Design the lower tail fin of an indoor blimp. It steadies the ship and carries the rotor that turns it.

Datum: a point on the hull's axis, 1,560 mm behind the nose. Give positions as (aft, down), in mm.

- The hull's surface passes (0, 374), (181, 304) and (290, 253), bulging gently outward. A seam 4 mm high runs along it under the fin.
- The rotor's ring is 106.8 across, centred at (181, 376). It has a lead spigot 4.8 across at (121, 370.5).
- A nylon eyelet 5 across for the steadying lines sits at (142, 452).
- Holders grip the first 10 mm above the skin on both sides, over 180 mm centred 136 aft.
- Stay within 491 of the axis, so the fin doesn't add to the hull's size.
- The outline needs at least 0.034 m², counted before the holes.

The rotor pushes sideways with 0.13 N. The tail must be light. 100 a year.

The fin needs stiffness for little weight, so I take film-faced foam board, 1.5 mm thick and 225 g/m². It is laser cut with its holes in one pass.

The root follows the hull at 4.3 mm, which clears the seam by 0.3. The tip lies 462 mm from the axis, inside the 491 limit. The outline runs from 0 to 290 mm aft, with a swept front edge that reaches the tip at 57 mm. That gives about 0.038 m².

The rotor's hole is 107 mm, which leaves 0.1 mm of glue all round its ring. The lead's hole is 5 mm and the eyelet's 5.2 mm.

The weak spot is the strip between the rotor's hole and the root, only about 8 mm wide. I accept it because the glued ring stiffens the hole and the holders grip most of that strip. Toward the tip, 32 mm remain.

The part in OpenSCAD (millimetres):

```openscad
// Lower fin.

$fn = 192;

HULL_LENGTH = 2100;
HULL_ARCS = [[260, 36], [670, 24], [1065, 18], [1470, 12], [2050, 12], [2290, 14]];  // radius and turn of each arc of the meridian
SEAM = 4;  // welded flange round the upright middle plane
FIN_FRONT = 1560;
FIN_TIP_FRONT = 1617;
FIN_REAR = 1850;
FIN_TIP = 462;
FIN_THICK = 1.5;  // film-faced foam board of 225 g a square metre
FIN_LIFT = SEAM + 0.3;  // the root stands over the seam
STAY_STATION = 1702;
STAY_RADIUS = 452;
EYELET_D = 5;
ROTOR_STATION = 1741;
ROTOR_RADIUS = 376;
ROTOR_HOLE = 105;
RING_WALL = 0.9;
LEAD_HOLE_AT = [-60, 5.5];  // from the rotor's axis
LEAD_HOLE_D = 5;
GLUE_LINE = 0.05;
ARC_STEPS = 96;  // facets of each arc of the meridian
eps = 0.01;

// Centre, radius, and first and last slope of each tangent arc of the meridian; the last one closes on the tail's tip.
function hull_arcs(i = 0, x = 0, r = 0, slope = 90) =
    i < len(HULL_ARCS)
    ? let (
        radius = HULL_ARCS[i][0],
        end = slope - HULL_ARCS[i][1],
        cx = x + radius * sin(slope),
        cr = r - radius * cos(slope)
    )
    concat(
        [[cx, cr, radius, slope, end]],
        hull_arcs(i + 1, cx - radius * sin(end), cr + radius * cos(end), end)
    )
    : let (
        rest = HULL_LENGTH - x,
        radius = (rest * rest + r * r) / (2 * (rest * sin(slope) + r * cos(slope))),
        cx = x + radius * sin(slope),
        cr = r - radius * cos(slope)
    )
    [[cx, cr, radius, slope, -acos(-cr / radius)]];

arcs = hull_arcs();

// The hull's radius at a station.
function hull_at(station) =
    let (a = [for (a = arcs) if (station <= a[0] - a[2] * sin(a[4])) a][0])
    a[1] + a[2] * cos(asin((a[0] - station) / a[2]));

// Points of the meridian from nose to tail, offset outward.
function meridian(lift) = [
    for (k = [0 : len(arcs) - 1])
        let (
            a = arcs[k],
            last = k == len(arcs) - 1,
            radius = a[2] + lift,
            start = a[3],
            end = last ? -acos(-a[1] / radius) : a[4]
        )
        for (i = [0 : last ? ARC_STEPS : ARC_STEPS - 1])
            let (s = start + (end - start) * i / ARC_STEPS)
            [a[0] - radius * sin(s), a[1] + radius * cos(s)]
];

module half_section(lift) {
    points = meridian(lift);
    polygon(concat(points, [
        [points[len(points) - 1][0], -eps],
        [points[0][0], -eps]
    ]));
}

// Built from the hull's axis at the leading edge's station; the root follows the skin.
module fin_outline() {
    root = hull_at(FIN_FRONT);
    difference() {
        polygon([
            [0, 0],
            [FIN_REAR - FIN_FRONT, 0],
            [FIN_REAR - FIN_FRONT, FIN_TIP],
            [FIN_TIP_FRONT - FIN_FRONT, FIN_TIP],
            [0, root]
        ]);
        translate([-FIN_FRONT, 0])
            half_section(FIN_LIFT);
        translate([STAY_STATION - FIN_FRONT, STAY_RADIUS])
            circle(r = EYELET_D / 2 + 2 * GLUE_LINE);
    }
}

linear_extrude(height = FIN_THICK)
    difference() {
        fin_outline();
        translate([ROTOR_STATION - FIN_FRONT, ROTOR_RADIUS]) {
            circle(r = ROTOR_HOLE / 2 + RING_WALL + 2 * GLUE_LINE);
            translate([LEAD_HOLE_AT[0], -LEAD_HOLE_AT[1]])
                circle(d = LEAD_HOLE_D);
        }
    }
```
